Needed: a carrier for the wire spool of a welding robot, fixed to its turning turret. Datum: turning axis and floor; x right, y to the rear, z up.

- Turret pad: upright face at x 90, M8 threads at y 76, 106 and 136, z 264. It is milled down to z 252; below that the casting stands 3 mm proud.
- A motor hood beside it reaches x 87.
- Spool holder: axis along x at y 375, z 390, on a face at x 184, with three M8 screws on Ø56. Spool and holder weigh 17 kg, centred at x 252.
- Wire guide: an M16 coupling, upright, at x 252, y 515, z 615.
- When the arm leans back, a motor sweeps past at the rear, reaching x 170 and down to z 515.
- The turret accelerates at 16 rad/s², which pushes the spool with about 100 N along x and 70 N along y.
- Indoor, dusty. One per robot, 200 robots a year.

One 8 mm plate of S235 can do all of this: laser-cut, bent and powder-coated.

The pad is at x 90, but the arm's motor sweeps out to x 170. Two opposite 45° bends therefore crank the plate outboard by 86 mm, so that its inner face runs at x 176, 6 mm clear of the motor. The heads of the holder's screws stand 8 mm further in, at x 168, but they end at z 411, some 100 mm below the motor.

The turret's acceleration works the plate hardest. At the last foot screw it bends the plate with 100 × (375 − 136) + 70 × (252 − 94) = 35,000 N mm. Through the hole 79 mm of the 88 mm height is left, so the stress is 35,000 / (79 × 8² / 6) = 42 MPa. The weight hangs 162 mm outboard of the pad and levers on the plate's lower edge, 12 mm below the screws: 2.3 kN, shared by three M8. That edge just meets the casting's step, and the 9 mm holes let the plate sit up to 0.5 mm higher. This is too little for both parts' tolerances, the powder coat and the corner radius that the cutter leaves, and a plate that rides on the step doesn't lie flat on the pad. The lower edge must therefore rise by 2 mm, with `CRANK_Z` from 254 instead of 252. The screws then hold 17 × 9.81 × 162 / 10 = 2.7 kN, and the stress at the last one is 35,000 / (77 × 8² / 6) = 43 MPa.

At the top a 44 mm wide tab is bent outward, with a 16.5 mm hole for the coupling.

The part in FreeCAD (millimetres):

```python
"""Spool bracket."""

import math
import FreeCAD as App
import Part
from FreeCAD import Vector

CLEAR = {8: 9}


def polar(r, angle):
    return r * math.cos(math.radians(angle)), r * math.sin(math.radians(angle))


def ring(pcd, count, first=0):
    return [polar(pcd / 2, first + 360 * k / count) for k in range(count)]


def outline(points, on):
    """A face through points (u, v), or (u, v, radius) for a rounded corner; on(u, v) is the point in space."""
    corners = [on(p[0], p[1]) for p in points]
    starts, ends, arcs = [], [], []
    for i, p in enumerate(points):
        corner = corners[i]
        if len(p) > 2:
            before = (corners[i - 1] - corner).normalize()
            after = (corners[(i + 1) % len(corners)] - corner).normalize()
            half = before.getAngle(after) / 2
            start = corner + before * (p[2] / math.tan(half))
            end = corner + after * (p[2] / math.tan(half))
            middle = corner + (before + after).normalize() * (p[2] / math.sin(half) - p[2])
            arcs.append(Part.Arc(start, middle, end).toShape())
        else:
            start = end = corner
            arcs.append(None)
        starts.append(start)
        ends.append(end)
    edges = []
    for i, arc in enumerate(arcs):
        edges.append(Part.LineSegment(ends[i - 1], starts[i]).toShape())
        if arc:
            edges.append(arc)
    return Part.Face(Part.Wire(edges))


MOTOR_80_LENGTH = 150  # J3
J1_MODULE, J1_PINION, J1_WHEEL = 2, 24, 76
J1_MOTOR_Y = J1_MODULE * (J1_PINION + J1_WHEEL) / 2
J1_PAD = (176, 148)
SPOOL_PAD_X = J1_PAD[0] / 2 + 2
J3_MOTOR_FACE = 20
SPOOL_Y = 375
SPOOL_Z = 390
SPOOL_PLATE, GUIDE_AT = 8, (252, 515, 615)
SPOOL_ARM_X, CRANK_Y = J3_MOTOR_FACE + MOTOR_80_LENGTH + 6, 182  # the bracket is cranked outboard of the J3 motor, which sweeps past it when J2 leans back
SPOOL_BOLTS = ring(56, 3, 30)

SPOOL_BEND, GUIDE_WIDE, GUIDE_REACH, GUIDE_HOLE, GUIDE_ROOT = 12, 44, GUIDE_AT[0] + 24, 16, GUIDE_AT[2] - 24
CRANK_Z, CRANK_OUT, CRANK_LAP = (252, 340), SPOOL_ARM_X - SPOOL_PAD_X, SPOOL_PLATE * math.tan(math.radians(22.5))  # two bends of 45 degrees
CRANK_END = CRANK_Y + CRANK_OUT + 12
SPOOL_HEEL = [(CRANK_Y - 14, CRANK_Z[1]), (110, CRANK_Z[1], 20), (60, 290, 20), (60, CRANK_Z[0], 6), (CRANK_Y - 14, CRANK_Z[0])]
SPOOL_OUTLINE = [(CRANK_END, CRANK_Z[0]), (CRANK_END + 40, CRANK_Z[0], 40), (SPOOL_Y + 52, SPOOL_Z - 24, 40), (GUIDE_AT[1] + GUIDE_WIDE / 2, GUIDE_ROOT - 20, 20), (GUIDE_AT[1] + GUIDE_WIDE / 2, GUIDE_ROOT),
                 (GUIDE_AT[1] - GUIDE_WIDE / 2, GUIDE_ROOT), (GUIDE_AT[1] - GUIDE_WIDE / 2, GUIDE_ROOT - 14, 6), (SPOOL_Y - 40, SPOOL_Z + 36, 40), (CRANK_END + 20, CRANK_Z[1], 20), (CRANK_END, CRANK_Z[1])]
SPOOL_FOOT = [(J1_MOTOR_Y + 6 + u, 264) for u in (-30, 0, 30)]
SPOOL_HUB_BOLTS = [(SPOOL_Y + u, SPOOL_Z + v) for u, v in SPOOL_BOLTS]

x, y, z = GUIDE_AT
near, far, knee = SPOOL_PAD_X + SPOOL_PLATE, SPOOL_ARM_X + SPOOL_PLATE, CRANK_Y + CRANK_OUT

heel = outline(SPOOL_HEEL, lambda u, v: Vector(SPOOL_PAD_X, u, v)).extrude(Vector(SPOOL_PLATE, 0, 0))
crank = outline([(SPOOL_PAD_X, SPOOL_HEEL[0][0]), (SPOOL_PAD_X, CRANK_Y, SPOOL_BEND + SPOOL_PLATE), (SPOOL_ARM_X, knee, SPOOL_BEND), (SPOOL_ARM_X, CRANK_END),
                 (far, CRANK_END), (far, knee - CRANK_LAP, SPOOL_BEND + SPOOL_PLATE), (near, CRANK_Y - CRANK_LAP, SPOOL_BEND), (near, SPOOL_HEEL[0][0])],
                lambda u, v: Vector(u, v, CRANK_Z[0])).extrude(Vector(0, 0, CRANK_Z[1] - CRANK_Z[0]))
arm = outline(SPOOL_OUTLINE, lambda u, v: Vector(SPOOL_ARM_X, u, v)).extrude(Vector(SPOOL_PLATE, 0, 0))
guide = outline([(GUIDE_REACH, z), (SPOOL_ARM_X, z, SPOOL_BEND + SPOOL_PLATE), (SPOOL_ARM_X, GUIDE_ROOT),
                 (far, GUIDE_ROOT), (far, z - SPOOL_PLATE, SPOOL_BEND), (GUIDE_REACH, z - SPOOL_PLATE)],
                lambda u, v: Vector(u, y + GUIDE_WIDE / 2, v)).extrude(Vector(0, -GUIDE_WIDE, 0))
bracket = heel.multiFuse([crank, arm, guide]).removeSplitter()

holes = [Part.makeCylinder(CLEAR[8] / 2, SPOOL_PLATE, Vector(SPOOL_PAD_X, u, v), Vector(1, 0, 0)) for u, v in SPOOL_FOOT]
holes += [Part.makeCylinder(CLEAR[8] / 2, SPOOL_PLATE, Vector(SPOOL_ARM_X, u, v), Vector(1, 0, 0)) for u, v in SPOOL_HUB_BOLTS]
holes.append(Part.makeCylinder((GUIDE_HOLE + 0.5) / 2, SPOOL_PLATE, Vector(x, y, z - SPOOL_PLATE)))

result = bracket.cut(holes)
Part.show(result)
```
